A scrubbing robot's roller brush throws wet grit backward, and this tray catches it; a cleaner pulls it out sideways every day, without tools. It hangs between two rails that run across the machine. Their ledges are 30 mm apart, with 44 mm between the uprights; the datum is midway, at the ledges' top. A ceiling lies 12.5 mm above and the floor 75.5 mm below. The 76 mm roller turns 55.5 mm ahead of the datum and 37.5 below it. The deck is 390 mm long inside, closed on the left and open to the tray on the right, up to 5.5 mm above the datum and 22 mm ahead of it; a hatch shuts 45 mm further out. The ledges stop 6 mm short of the deck's ends. The rear one has a notch 10 mm wide and 1.7 deep, centred 70 mm from the deck's right end, to hold the tray in place. It meets detergent and knocks. Build 1,500 a year.

The room is a slot 30 mm wide beside a spinning brush, so the tray is long and narrow: 29 mm wide, 64 high and 389 long. That leaves 0.5 mm to each ledge and 3 mm to the bristles. Polypropylene stands detergent and knocks, and flexes enough for a catch; injection moulding gives tray, rim and catch in one shot.

A 40 mm wide rim rests on the ledges. The front wall, rim included, is cut down to 36 mm above the tray's bottom, over a 350 mm stretch, so that grit flies in over it. Below that lip it holds about 24 × 384 × 34 mm, or 0.3 litre. Eight 2.5 mm holes let the water out.

On the right the rim runs on 41 mm past the deck, as a grip with a 22 mm finger hole, and stays 4 mm inside the hatch. A plain tongue would be too weak to carry the tray: full, that weighs about 0.7 kg, and held by the grip alone it would put 1.3 N m on a section of 40 × 2.5 mm, or 32 MPa, about where polypropylene yields. So the grip has two ribs underneath, 1.5 mm thick and 8 deep, one on each side of the hole and run into the tray's end wall; they bring it down to 17 MPa, and keep it to 21 at most across the hole.

A barb on the 2.2 mm rear wall clicks into the notch. Its sloped ends let it ride out when pulled, and it widens up to the rim, so the mould needs no slide.

Two bevels let the tray be pushed home. While the barb rides on the rear ledge, it holds the tray 1.2 mm forward, and the front gap is only 0.5. So 13 mm short of home, a square edge on the front wall to the right of the cut-out would butt on the end of the front ledge, by 0.7 mm or more. That edge has a 1.8 mm bevel at 45° on its outside, cut up through the rim so that the mould still needs no slide. The rim's edge, which this sets back by 1.8 mm, has the same bevel on its underside, so that it climbs the ledge if the tray sags.

The model, in CadQuery:

```python
"""Hopper, in the machine's coordinates: x ahead, y to the left, z up from the floor.

The brief's datum lies at x = -33.5, z = 75.5; the deck's inside runs from y = -220 to 170.
"""

import math
import cadquery as cq

SEAM = 0.5
DRAFT = math.tan(math.radians(0.6))
DECK_Y = (-220, 170)
HOPPER_X, HOPPER_Z, HOPPER_LIP, HOPPER_RIM = (-48, -19), (14, 78), 50, (5.5, 2.5)
HOPPER_GRIP_Y, HOPPER_DRAINS = -261, 8
HOPPER_RIB, HOPPER_LEAD = (1.5, 8), 1.8  # the ribs under the grip; the bevels that lead the tray past the end of the front ledge
HOPPER_BARB_Y, HOPPER_BARB, HOPPER_BARB_L = -150, 1.2, 8  # on its springy rear wall, 0.7 more than the rails' play; it clicks into a notch of the rail


def ruled(*levels):
    """A solid with straight sides between polygons, each a list of points."""
    wires = [cq.Wire.makePolygon([cq.Vector(*point) for point in level], close=True) for level in levels]
    return cq.Workplane(obj=cq.Solid.makeLoft(wires, True))


def rounded(x, y, z, r):
    """A level rectangle with round corners, as a sketch."""
    sketch = cq.Sketch().rect(x[1] - x[0], y[1] - y[0]).vertices().fillet(r)
    return sketch.moved(cq.Location(cq.Vector(sum(x) / 2, sum(y) / 2, z)))


def tapered(x, y, z, r, inset=0, slope=DRAFT):
    """A round-cornered box that narrows from z[0] toward z[1], drawn in by inset."""
    level = lambda h, d: rounded((x[0] + d, x[1] - d), (y[0] + d, y[1] - d), h, max(r - d, 0.5))
    return (
        cq.Workplane("XY")
        .placeSketch(level(z[0], inset), level(z[1], inset + abs(z[1] - z[0]) * slope))
        .loft(ruled=True)
    )


MID_X = sum(HOPPER_X) / 2
RAIL_TOP = HOPPER_Z[1] - HOPPER_RIM[1]


def hopper_body(inset, top=HOPPER_Z[1]):
    y, rise = (DECK_Y[0] + 0.6, DECK_Y[1] - 0.6), top - HOPPER_Z[1]
    return tapered(HOPPER_X, y, (top, HOPPER_Z[0] + inset), 5, inset - rise * DRAFT)


def hopper_rim():
    x0, x1 = HOPPER_X[0] - HOPPER_RIM[0], HOPPER_X[1] + HOPPER_RIM[0]
    y0, y1 = HOPPER_GRIP_Y, DECK_Y[1] - 0.3
    return (
        cq.Workplane("XY", origin=(x0, y0, RAIL_TOP))
        .box(x1 - x0, y1 - y0, HOPPER_RIM[1], centered=False)
        .edges("|Z")
        .fillet(6)
    )


def hopper_mouth():
    """The front wall is cut down, so that the rear roller throws grit over it."""
    y0, y1 = DECK_Y[0] + 18, DECK_Y[1] - 18
    return (
        cq.Workplane("YZ", origin=(MID_X, 0, 0))
        .polyline([(y0 + 2, HOPPER_LIP), (y1 - 2, HOPPER_LIP), (y1, 120), (y0, 120)])
        .close()
        .extrude(-MID_X)
        .edges("|X")
        .fillet(4)
    )


def hopper_lead():
    """Bevels the front wall's edge right of the mouth, up through the rim, and the underside of the rim's edge."""
    x, edge = HOPPER_X[1], lambda z: DECK_Y[0] + 20 - (z - HOPPER_LIP) / 35  # the mouth's side leans
    level = lambda z: [
        (x - HOPPER_LEAD - 1, edge(z) + 1, z),
        (x, edge(z) - HOPPER_LEAD, z),
        (x + 10, edge(z) - HOPPER_LEAD, z),
        (x + 10, edge(z) + 1, z),
    ]
    rim = edge(RAIL_TOP) - HOPPER_LEAD
    under = (
        cq.Workplane("YZ", origin=(x, 0, 0))
        .polyline([(rim - HOPPER_LEAD - 1, RAIL_TOP - 1), (rim + 1, RAIL_TOP - 1), (rim + 1, RAIL_TOP + HOPPER_LEAD + 1)])
        .close()
        .extrude(-x)
    )
    return ruled(level(HOPPER_LIP + 7), level(HOPPER_Z[1] + 7)), under


def barb(z, tip):
    return [
        (tip + back, HOPPER_BARB_Y + side * (HOPPER_BARB_L / 2 + back), z)
        for side, back in ((1, 0), (-1, 0), (-1, 2.5), (1, 2.5))
    ]


hopper = hopper_body(0).union(hopper_rim())
barb_x = HOPPER_X[0] - SEAM - HOPPER_BARB
hopper = hopper.union(ruled(barb(RAIL_TOP - 8, barb_x + 0.2), barb(RAIL_TOP, barb_x)))

# stiffen the grip
for x in (MID_X - 13, MID_X + 13):
    hopper = hopper.union(
        tapered(
            (x - HOPPER_RIB[0] / 2, x + HOPPER_RIB[0] / 2),
            (HOPPER_GRIP_Y + 4, DECK_Y[0] + 5),
            (RAIL_TOP, RAIL_TOP - HOPPER_RIB[1]),
            0.5,
        )
    )

for tool in (hopper_body(2.2, HOPPER_Z[1] + 5), hopper_mouth(), *hopper_lead()):
    hopper = hopper.cut(tool)

# for a finger
hopper = hopper.cut(
    cq.Workplane("XY", origin=(MID_X, HOPPER_GRIP_Y + 18, HOPPER_Z[1])).circle(22 / 2).extrude(-HOPPER_RIM[1])
)

drains = (
    cq.Workplane("XY", origin=(MID_X, sum(DECK_Y) / 2, HOPPER_Z[0] + 3))
    .rarray(1, (DECK_Y[1] - DECK_Y[0]) / HOPPER_DRAINS, 1, HOPPER_DRAINS)
    .circle(2.5 / 2)
    .extrude(-4)
)
hopper = hopper.cut(drains)

result = hopper
```
